- Drives a rubber track belt from a hydraulic motor, with sand and stones in the mesh.
- Belt: 84 mm pitch, nine pitches to a turn of the wheel. Its inner face lies on a 112 mm radius.
- Belt pockets: 24 mm wide across the belt, 17 mm deep, and 24 mm long at the bottom, opening to about 42 mm at the inner face.
- Hub: a steel sleeve 60 mm in diameter passes through the centre, with a 72 mm shoulder against the outer face.
- Torque: 450 N m in work, 680 N m at peak, both ways.
- Speed: up to 23 rpm.
- 80 a year.

Abrasion matters more than strength here. At peak a single tooth sees 680 / 0.12 = 5.7 kN, and at its root, about 29 mm long and 20 mm thick, that bends it to only some 15 MPa. So the material is chosen for hardness: wear plate at 450 HB, laser-cut as sold, with no heat treatment afterwards.

The plate is 20 mm thick, which leaves 2 mm each side in the pocket. The teeth stand 15 mm above the 112 mm rim, 2 mm short of the pocket's bottom, so the belt rides on the rim and not on the tips. They taper to about 15 mm, where the rounded corners begin, which leaves room for grit and for a worn belt.

The bore is 60.4 mm, to slip over the hub before welding; the plate is preheated for that. Six 44 mm holes take 1.4 kg out of the web and leave 28 mm between them.

The model, in build123d:

```python
"""Sprocket."""

from math import acos, atan2, cos, degrees, dist, hypot, radians, sin
from build123d import *

def polar(centre, r, angle):
    return centre[0] + r * cos(radians(angle)), centre[1] + r * sin(radians(angle))


SPROCKET_TEETH = 9
WHEEL_R = 112
SPROCKET_T, TOOTH_H, TOOTH_ROOT, TOOTH_TIP = 20, 15, 34, 16
HUB_SEAT = 60


def outline(*corners):
    """A face inside a band laid anticlockwise round circles (x, y, r): r = 0 is a sharp corner, r < 0 a hollow one."""
    runs = []
    for (x0, y0, r0), (x1, y1, r1) in zip(corners, corners[1:] + corners[:1]):
        lean = (r0 - r1) / hypot(x1 - x0, y1 - y0)
        normal = degrees(atan2(y1 - y0, x1 - x0) - acos(round(lean) if abs(lean) > 1 - 1e-9 else lean))
        runs.append((polar((x0, y0), r0, normal), polar((x1, y1), r1, normal), normal))
    with BuildSketch() as sketch:
        with BuildLine():
            for (x, y, r), (_, arrive, before), (leave, end, after) in zip(corners, runs[-1:] + runs[:-1], runs):
                if r:
                    sweep = (after - before) % 360 if r > 0 else -((before - after) % 360)
                    ThreePointArc(arrive, polar((x, y), r, before + sweep / 2), leave)
                if dist(leave, end) > 1e-4:
                    Line(leave, end)
        make_face()
    return sketch.sketch


def ring_of(diameter, count, first=0):
    return [polar((0, 0), diameter / 2, first + 360 * k / count) for k in range(count)]


def plate(shape, t, *holes):
    """A plate of that outline, t thick about z = 0, with rows of round holes (diameter, centres)."""
    with BuildPart() as part:
        with BuildSketch():
            add(shape)
            for d, centres in holes:
                with Locations(*centres):
                    Circle(d / 2, mode=Mode.SUBTRACT)
        extrude(amount=t / 2, both=True)
    return part.part


with BuildSketch() as shape:
    Circle(WHEEL_R)
    with PolarLocations(0, SPROCKET_TEETH, 180):
        add(outline((WHEEL_R - 4, -TOOTH_ROOT / 2, 0), (WHEEL_R + TOOTH_H - 4, 4 - TOOTH_TIP / 2, 4), (WHEEL_R + TOOTH_H - 4, TOOTH_TIP / 2 - 4, 4),
                    (WHEEL_R - 4, TOOTH_ROOT / 2, 0)))

result = plate(shape.sketch, SPROCKET_T, (HUB_SEAT + 0.4, [(0, 0)]), (44, ring_of(144, 6)))
```
